We need the underside of a battery toy car, 100,000 a year, used indoors. With x toward the tail and z up from the floor under its middle, it closes a 112 x 64 mm cover that has its rim at z 9, side openings up to z 21 from x -31 to -17, up to z 29 on to x 33 and up to z 14.5 on to x 47, and screw bosses ending at z 29.8 (x -49, y ±25.3; x 32.4, y ±18). It holds four AA cells across the car at z 21, 14.6 apart about x 17.8, harmless if reversed and pressing 300 N on their screwed door in a drop; a gearbox round an axle with 9.8 mm journals at x -24, z 21; a switch slider at x -18.2, y 16; a board at z 32.4; 17 x 9 mm windows at x 10, z 22.6; and at x 40, z 21 a turning stub each side, loaded with 50 N at y ±46.7.

Cell bay, side walls and bearings in one piece call for moulding, and ABS takes knocks. Cavity and core form the bay and the inside; two slides form the side walls, their window holes and the spindles.

The floor is 1.5 mm and the bay's walls 1.3 mm. The door's tabs hook through the bay's rear wall, and ribs 2.2 mm high on the roof lead their load to the two screws there.

Each stub turns on a hollow spindle, 6.7 mm across at its tip and 9 mm long. At its root, 50 N x 18 mm over 32 mm³ is 28 MPa, close enough to ABS's limit to need the 0.5 mm root radius and the thicker wall behind it.

At each plus end two shoulders stand 0.6 mm before the contact. A cell's pip passes between them; the flat end of a reversed cell stops on them.

The model, in CadQuery:

```python
"""Lower shell."""

from math import cos, radians, sqrt, tan
import cadquery as cq

PITCH = 16
BRICK = PITCH
PLAY = 0.1  # each side of a block stands this far inside its grid line
WALL = 1.5
DRAFT = 0.5
SLOPE = tan(radians(DRAFT))
PIN_SLOPE = tan(radians(0.8))  # draft of bosses, tubes and core pins
INSIDE_R = 0.5  # at the root of each spindle
CORNER_R = 0.7  # half a wall, in the inside corners that take knocks
ROOT_R = 0.4  # at the feet of the two screw towers on the floor
SHUT_OFF = 3  # degrees that an edge leans where the two halves of its mould shut on each other
SHUT_SLOPE = tan(radians(SHUT_OFF))
STUD_D = 9.8
RIB = 1.0
TYRE_R = 21
SOCKET_DEEP = 5.8  # the round part of each stub goes in so far
WHEEL_Y = 32.2
AXLE_Z = TYRE_R
DECK = AXLE_Z + 20
BASE_Z = DECK - 2 * BRICK
BASE_STUDS = (7, 4)
BASE_Y = BASE_STUDS[1] * PITCH / 2
FLOOR = BASE_Z + WALL
FRONT_X = -24
SECOND_X = FRONT_X + 4 * PITCH
STATION = 7  # half width of the lower shell's wall at a wheel station
STUB_SEAT = STUD_D + 0.3
WAIST_Z = BASE_Z + 3
WAIST_TOP = DECK - 12
WAIST_Y = 31.5
WINDOW = (17, 9)
WINDOW_AT = (10, DECK - 18.4)
WINDOW_Y = 30.25  # face of its flange
DIMPLE = (4, 1.4, 0.35)  # under each window: length, height, depth
DIMPLE_AT = (8, BASE_Z + 7)
SEAM = 0.1
CELL_PITCH = 14.6
BAY_X = 17.8
BAY_HALF = (2 * CELL_PITCH, 26.5)
BAY_WALL = 1.3
BAY_TOP = AXLE_Z + 7.5
ROOF = BAY_TOP + BAY_WALL
BAY_FRONT, BAY_REAR = BAY_X - BAY_HALF[0], BAY_X + BAY_HALF[0]
CELL_X = [BAY_X + (k - 1.5) * CELL_PITCH for k in range(4)]
CUSP_X = [BAY_X + k * CELL_PITCH for k in (-1, 0, 1)]
SHOULDER = 0.6  # two ribs stand so far before each plus contact: a cell's pip, 1 high at least, reaches it, and its flat end doesn't
SHOULDER_X = (3, 4.3)  # from the cell's axis, at their foot; the pip is 5.5 across at most, the flat end 7 at least
SHOULDER_Z = (AXLE_Z - 4.7, AXLE_Z + 4.6)  # ledge under the contact's tip, top of the ribs
RIBBON = (10, 0.1)  # lies behind the cells and pulls them out: width, thickness
RIBBON_X = BAY_FRONT + 1.7  # its slot in the roof
DOOR_TOP = WAIST_Z + WALL
DOOR_SCREW = (-16.5, 1.8)
DOOR_EAR = 9
DOOR_TAB_Y = 14
DOOR_TAB = (12, 4, 1.5)  # width, reach, thickness
NUT_Z = DOOR_TOP + 1.8
NUT_AF = 5  # ISO 4032 M2.5
STRIP = 0.2
CLIP_LEG = 2.4
LEAF_W = 8
CLIP_Y = BAY_HALF[1] - (ROOF - AXLE_Z) * SLOPE
PLUS_Y = CLIP_Y - STRIP  # face of the tongue
CLIP_WAY = 2.8  # gap in the roof; the free leaf is squeezed through it
CLIP_ROOM = 0.8  # at each end of that gap
PLUS_ENDS = list(zip(CELL_X, (-1, 1, -1, 1)))  # x, side
TOWERS = [(-49, -25.3), (-49, 25.3)]
BAY_SCREWS = [(CUSP_X[2], -18), (CUSP_X[2], 18)]
ROOF_RIBS = (3.7, 1.4, 2.2)  # either side of each bay screw, where the contacts' slots part roof and wall: offset, width, height
BOARD_SCREWS = [(CUSP_X[0], 13), (CUSP_X[1], -14)]
SHELL_SCREW = (2.6, 8)
SMALL_SCREW = (2.2, 6.5)
SMALL_PILOT = 1.7
WELL_R = 2.65
MOTOR_Y = -4
GEAR_LONG = 7.3
FIRST_Z = 5.5
END_PLAY = 0.2
CASE_SPLIT = FIRST_Z + GEAR_LONG + END_PLAY
LID = 1.3
CUP_R = 9.9
CUP_FLOOR = 17.9
AXLE_D = 3
AXLE_BEARING = AXLE_D + 0.2
STUB_Y = 26.5
STUB_END = WHEEL_Y + SOCKET_DEEP
SPINDLE = (6.7, 3.2)  # diameter at the tip, core
SPINDLE_Y = 28.65  # face of the wall that it stands on
SPINDLE_WALL = 6.5  # half width of that wall
FORK_Z = AXLE_Z - 6.5  # tips of the legs of a fork in the cover's side, which keeps the stub on its spindle
BOARD_Z = 32.4
BOARD_POSTS = [(-11.6, 9), (-11.6, 22), (4, -4), (23, 20)]
SWITCH_AT = (-18.2, 16)
SWITCH_TRAVEL = 2
SLIDER_T = 2.4
SLIDER_KNOB = 4
OVERTRAVEL = 1  # of the slot at each end, so that the switch always reaches its own stops


def plan(nx, ny, inset, z):
    """Outline of a block, with corners round about the corner studs."""
    radius = PITCH / 2 - PLAY - inset
    return cq.Workplane("XY", origin=(0, 0, z)).rect((nx - 1) * PITCH, (ny - 1) * PITCH).offset2D(radius)


def panel(x0, x1, y0, y1, z, radius=0):
    outline = cq.Workplane("XY", origin=((x0 + x1) / 2, (y0 + y1) / 2, z))
    outline = outline.rect(abs(x1 - x0) - 2 * radius, abs(y1 - y0) - 2 * radius)
    return outline.offset2D(radius) if radius else outline


def posts(radius, height, points, z):
    """Drafted round bosses or core pins on the level z, with that radius at their tips; they hang down if height is negative."""
    root = radius + abs(height) * PIN_SLOPE
    return cq.Workplane("XY").newObject(
        [cq.Solid.makeCone(root, radius, abs(height), cq.Vector(x, y, z), cq.Vector(0, 0, height)) for x, y in points]
    )


def drafted(outline, height, angle=DRAFT):
    """A prism that narrows from its outline; downward if height is negative."""
    return outline.extrude(height, taper=angle)


def roots(part, z):
    """The edges where walls, ribs and bosses rise from the level z."""
    walls = part.faces().filter(lambda f: abs(f.normalAt().z) < 0.1 and f.Center().z > z)
    return walls.edges().filter(lambda e: all(abs(e.positionAt(t).z - z) < 0.001 for t in (0, 0.5, 1)))


def side_notch(gap):
    """The opening in each side of the upper shell, which the lower shell's wall fills."""
    lean, low = 0.2, BASE_Z - 1
    left, right = FRONT_X - STATION + gap, SECOND_X + STATION - gap
    start, end = FRONT_X + STATION + gap, SECOND_X - STATION - gap
    step, fork, top = AXLE_Z - gap / 2, FORK_Z - gap / 2, WAIST_TOP - gap / 2
    points = [(left - lean, low), (right + lean / 2, low), (right, fork), (end + lean, fork), (end, top), (start, top), (start - lean / 2, step), (left, step)]
    notch = cq.Workplane("XZ").polyline(points).close().extrude(-BASE_Y)
    return notch.cut(rod(STUB_SEAT / 2, 2 * BASE_Y + 2, FRONT_X, 0))


def rod(radius, length, x, y):
    """A cylinder along y at the height of the axles, with its middle at x, y."""
    return cq.Workplane("XZ", origin=(x, y, AXLE_Z)).circle(radius).extrude(length / 2, both=True)


def along(points, x0, x1):
    """A prism from x0 to x1 with an outline of points (y, z)."""
    return cq.Workplane("YZ", origin=(x0, 0, 0)).polyline(points).close().extrude(x1 - x0)


def bay(grow, top):
    """The cell bay from the underside up to that height, with a wall of grow round it."""
    x, y = (half + grow + (AXLE_Z - BASE_Z) * SLOPE for half in BAY_HALF)
    return drafted(panel(BAY_X - x, BAY_X + x, -y, y, BASE_Z), top - BASE_Z)


def belly(half):
    """The underside is raised between the bay's front and rear walls."""
    return drafted(panel(BAY_FRONT - 0.2, BAY_REAR + 0.2, -half, half, BASE_Z), WAIST_Z - BASE_Z)


def ear_pocket(grow, top):
    (x, y), half = DOOR_SCREW, DOOR_EAR / 2 + 0.2 + grow
    return drafted(panel(x - half, BAY_FRONT + (1 if not grow else -0.5), y - half, y + half, BASE_Z, 1 + grow), top - BASE_Z)


def tab_slot(side):
    """Way through the bay's rear wall for a tab of the door; it is open above, and leans for the shut-off."""
    grow = (ROOF + 1 - DOOR_TOP) * SHUT_SLOPE
    y, half = side * DOOR_TAB_Y, DOOR_TAB[0] / 2 + 0.2 + grow
    return drafted(panel(BAY_REAR - 0.15 - grow, BAY_REAR + 2 + grow, y - half, y + half, ROOF + 1), DOOR_TOP - ROOF - 1, SHUT_OFF)


def shoulders(x, side):
    """The boss at a cell's plus end, with a ramp below and a channel for the pip."""
    (inner, outer), (ledge, top), face = SHOULDER_X, SHOULDER_Z, PLUS_Y - SHOULDER - 0.04
    ramp = [(face - 1, DOOR_TOP), (BAY_HALF[1] + 0.2, DOOR_TOP), (face - 1, ledge + 1.5)]
    return (
        drafted(panel(x - outer, x + outer, side * face, side * (BAY_HALF[1] + 0.7), top), DOOR_TOP - top)
        .cut(along([(side * y, z) for y, z in ramp], x - outer - 1, x + outer + 1))
        .cut(drafted(panel(x - inner - 0.1, x + inner + 0.1, side * (face - 1), side * PLUS_Y, DOOR_TOP), ledge - DOOR_TOP))
    )


def plus_room(x, side):
    """Where a plus contact lies, between and above the shoulders; it is open above, and leans for the shut-off."""
    low, high = (
        drafted(
            panel(x - foot - (ROOF - z) * SHUT_SLOPE, x + foot + (ROOF - z) * SHUT_SLOPE, side * (CLIP_Y - CLIP_WAY + 0.4), side * BASE_Y, ROOF),
            z - ROOF,
            SHUT_OFF,
        )
        for foot, z in zip((SHOULDER_X[0], SHOULDER_X[1] + 0.1), SHOULDER_Z)
    )
    return low.union(high).intersect(drafted(panel(x - LEAF_W, x + LEAF_W, 0, side * (CLIP_Y + 0.14), ROOF), DOOR_TOP - ROOF))


def contact_gaps():
    """Where the contacts pass through the bay's roof: from x, to x, side."""
    link, leaf = CELL_PITCH / 2 + LEAF_W / 2 + CLIP_ROOM, LEAF_W / 2 + CLIP_ROOM
    links = [(x - link, x + link, side) for x, side in zip(CUSP_X, (1, -1, 1))]
    return links + [(x - leaf, x + leaf, -1) for x in (CELL_X[0], CELL_X[3])]


def spindle():
    radius, core, long = SPINDLE[0] / 2, SPINDLE[1] / 2, STUB_END - 0.2 - SPINDLE_Y
    root = radius + long * PIN_SLOPE
    mid = INSIDE_R * (1 - sqrt(0.5))
    return (
        cq.Workplane("XY", origin=(SECOND_X, SPINDLE_Y, AXLE_Z))
        .moveTo(root, INSIDE_R)
        .lineTo(radius, long - 0.3)
        .lineTo(radius - 0.3, long)
        .lineTo(core, long)
        .lineTo(core - long * SLOPE, 0)
        .lineTo(root + INSIDE_R, 0)
        .threePointArc((root + mid, mid), (root, INSIDE_R))
        .close()
        .revolve(360, (0, 0, 0), (0, 1, 0))
    )


inner = BASE_Y - PLAY - WALL

# One side: the two stations and the wall between them
station = [(inner - 0.2, BASE_Z), (WAIST_Y, BASE_Z), (WAIST_Y, WAIST_TOP), (inner - 0.02, WAIST_TOP)]
middle = [(WINDOW_Y - 0.07, BASE_Z), (WAIST_Y, BASE_Z), (WAIST_Y, WAIST_TOP), (WINDOW_Y + 0.11, WAIST_TOP)]
wall = (
    along(station, FRONT_X - STATION - 1, FRONT_X + STATION)
    .union(along(station, SECOND_X - STATION, SECOND_X + STATION + 1))
    .union(along(middle, FRONT_X + STATION, SECOND_X - STATION))
    .intersect(side_notch(SEAM))
    .cut(cq.Workplane("XZ").center(*WINDOW_AT).slot2D(*WINDOW).extrude(-BASE_Y))
    .cut(cq.Workplane("XZ", origin=(0, WAIST_Y, 0)).center(*DIMPLE_AT).slot2D(*DIMPLE[:2]).extrude(DIMPLE[2]))
)
# The sill is rounded into the bay's wall and the side wall
x0, x1 = BAY_FRONT - BAY_WALL + 0.2, SECOND_X - SPINDLE_WALL + 0.2
y0, y1 = BAY_HALF[1] + 1, WINDOW_Y + 0.4
sill = along([(y0, DOOR_TOP - 1), (y1, DOOR_TOP - 1), (y1, DOOR_TOP + CORNER_R), (y0, DOOR_TOP + CORNER_R)], x0, x1)
y0, y1 = BAY_HALF[1] + BAY_WALL, WINDOW_Y + 0.05
hollow = along([(y0, DOOR_TOP), (y1, DOOR_TOP), (y1, WAIST_TOP), (y0, WAIST_TOP)], x0 - 1, x1 + 1).edges("|X").fillet(CORNER_R)
wall = wall.union(sill.cut(hollow))
# The bay's wall is thicker under the spindle, and tied to the side wall
thick = drafted(panel(SECOND_X - SPINDLE_WALL, SECOND_X + SPINDLE_WALL, BAY_HALF[1], BASE_Y, BASE_Z), ROOF - CLIP_LEG - 0.2 - BASE_Z)
step = [(BAY_HALF[1], BASE_Z), (inner + 0.5, BASE_Z), (inner + 0.5, FORK_Z - SEAM / 2), (SPINDLE_Y, FORK_Z - SEAM / 2), (SPINDLE_Y, ROOF), (BAY_HALF[1], ROOF)]
wall = wall.union(thick.intersect(along(step, SECOND_X - STATION, SECOND_X + STATION))).union(spindle())

cells = bay(0, BAY_TOP).edges("not <Z").fillet(BAY_WALL / 2)

part = plan(*BASE_STUDS, WALL + 0.15, BASE_Z).extrude(WALL)
part = part.union(posts(WELL_R + 1.2, ROOF - BASE_Z, TOWERS, BASE_Z))
part = roots(part, FLOOR).fillet(ROOT_R)
part = part.union(bay(BAY_WALL, ROOF))
part = roots(part, FLOOR).fillet(CORNER_R)
part = part.union(drafted(panel(BAY_FRONT - BAY_WALL + 0.1, BAY_REAR + BAY_WALL - 0.1, 0.15 - inner, inner - 0.15, BASE_Z), DOOR_TOP - BASE_Z))  # sills
part = part.union(wall).union(wall.mirror("XZ"))
part = part.union(ear_pocket(0.95, NUT_Z))
part = part.union(posts(NUT_AF / 2 + 1.7, 2.2, [DOOR_SCREW], NUT_Z))
part = part.union(posts(SMALL_SCREW[0], BOARD_Z - ROOF, BOARD_SCREWS, ROOF))
part = part.union(posts(0.8, BOARD_Z - ROOF, BOARD_POSTS, ROOF))
offset, wide, high = ROOF_RIBS  # they take the load of the door's tabs to the screws
rear, outer = BAY_REAR - 1.2, BAY_SCREWS[1][1] + offset + wide / 2
for y in [y + side * offset for x, y in BAY_SCREWS for side in (-1, 1)]:
    part = part.union(drafted(panel(CUSP_X[1], rear - 0.2, y - wide / 2, y + wide / 2, ROOF), high))
part = part.union(drafted(panel(rear - 2 * wide, rear, -outer - 1, outer + 1, ROOF), high))
part = part.union(drafted(panel(CUSP_X[1] - wide / 2, CUSP_X[1] + wide / 2, -outer - 1, BAY_HALF[1] + 0.8, ROOF), high))

# Ribs on the floor: both sides of the gearbox, both sides of the slider, and the axle's end stop with its gusset
lid = MOTOR_Y - CASE_SPLIT - LID - SEAM
part = part.union(drafted(panel(-48, -28, MOTOR_Y + SEAM, MOTOR_Y + SEAM + 1.1, FLOOR), 5))
part = part.union(drafted(panel(-50, -38, lid - 1.1, lid, FLOOR), 5))
for side in (-1, 1):
    x = SWITCH_AT[0] + side * (SLIDER_T / 2 + 0.15)
    part = part.union(drafted(panel(x, x + side * 1.1, SWITCH_AT[1] - 7, SWITCH_AT[1] + 7, FLOOR), 6))
part = part.union(drafted(panel(FRONT_X - 4.5, FRONT_X + 4.5, STUB_Y - END_PLAY - WALL, STUB_Y - END_PLAY + 0.08, FLOOR), AXLE_Z - FLOOR))
gusset = along([(STUB_Y - 9, FLOOR), (STUB_Y - 1, FLOOR), (STUB_Y - 1, AXLE_Z - 2.2), (STUB_Y - 2.6, AXLE_Z - 2.2)], FRONT_X - WALL, FRONT_X + WALL)
part = part.union(gusset.intersect(drafted(panel(FRONT_X - WALL / 2, FRONT_X + WALL / 2, 0, STUB_Y, FLOOR), AXLE_Z - FLOOR)))
part = part.cut(rod(AXLE_BEARING / 2, 3, FRONT_X, STUB_Y - 1))
part = part.cut(rod(CUP_R + 1.1, CUP_FLOOR + LID - CASE_SPLIT + 0.4, FRONT_X, MOTOR_Y - (CASE_SPLIT + CUP_FLOOR + LID) / 2))  # bed for the gearbox's cup

# The underside: waist, cell bay, the pocket of the door's ear, screw wells and the slider's slot
part = part.cut(belly(BASE_Y + 1))
part = part.cut(cells)
part = part.cut(ear_pocket(0, DOOR_TOP))
part = part.cut(posts(WELL_R, BAY_TOP - BASE_Z, TOWERS, BASE_Z))
part = part.cut(cq.Workplane("XY", origin=(*SWITCH_AT, BASE_Z)).box(SLIDER_T + 0.3, SLIDER_KNOB + SWITCH_TRAVEL + 2 * OVERTRAVEL, 2 * WALL))

# In the bay: saddles between the cells, feet of the board's bosses, shoulders at the plus ends, the ribbon's slot and stops for the door
for y in (-6, 6):
    saddle = drafted(panel(CELL_X[0], CELL_X[3], y - RIB / 2, y + RIB / 2, BAY_TOP), -3)
    for x in CELL_X:
        saddle = saddle.cut(rod(CELL_PITCH / 2 + 0.05, 2 * BAY_HALF[1], x, 0))
    part = part.union(saddle)
part = part.union(posts(SMALL_SCREW[0], -1.8, BOARD_SCREWS, BAY_TOP))
for x, side in PLUS_ENDS:
    part = part.union(shoulders(x, side)).cut(plus_room(x, side))
part = part.cut(cq.Workplane("XY", origin=(RIBBON_X, 0, ROOF)).box(1, RIBBON[0] + 0.6, 2 * BAY_WALL + 0.2))
for side in (-1, 1):
    stop = drafted(panel(BAY_REAR - 2, BAY_REAR + 0.5, side * (BAY_HALF[1] - 1), side * (BAY_HALF[1] + 0.5), BAY_TOP), DOOR_TOP - BAY_TOP)
    part = part.union(stop).cut(tab_slot(side))
for x0, x1, side in contact_gaps():
    gap = drafted(panel(x0, x1, side * (CLIP_Y - CLIP_WAY), side * BASE_Y, BAY_TOP - 1), 3)
    part = part.cut(gap.intersect(bay(0, ROOF + 1)))
part = part.cut(
    cq.Workplane("XY", origin=(0, 0, ROOF)).pushPoints(TOWERS + BAY_SCREWS).circle(SHELL_SCREW[0] / 2 + 0.1).extrude(BAY_WALL + 0.1, both=True)
)
part = part.cut(cq.Workplane("XY", origin=(0, 0, BOARD_Z)).pushPoints(BOARD_SCREWS).circle(SMALL_PILOT / 2).extrude(-7))
part = part.cut(cq.Workplane("XY", origin=(*DOOR_SCREW, DOOR_TOP)).circle(1.35).extrude(4))
part = part.cut(cq.Workplane("XY", origin=(*DOOR_SCREW, DOOR_TOP)).circle(2.4).extrude(0.7))
part = part.cut(cq.Workplane("XY", origin=(*DOOR_SCREW, NUT_Z)).polygon(6, (NUT_AF + 0.15) / cos(radians(30))).extrude(3))

result = part
```
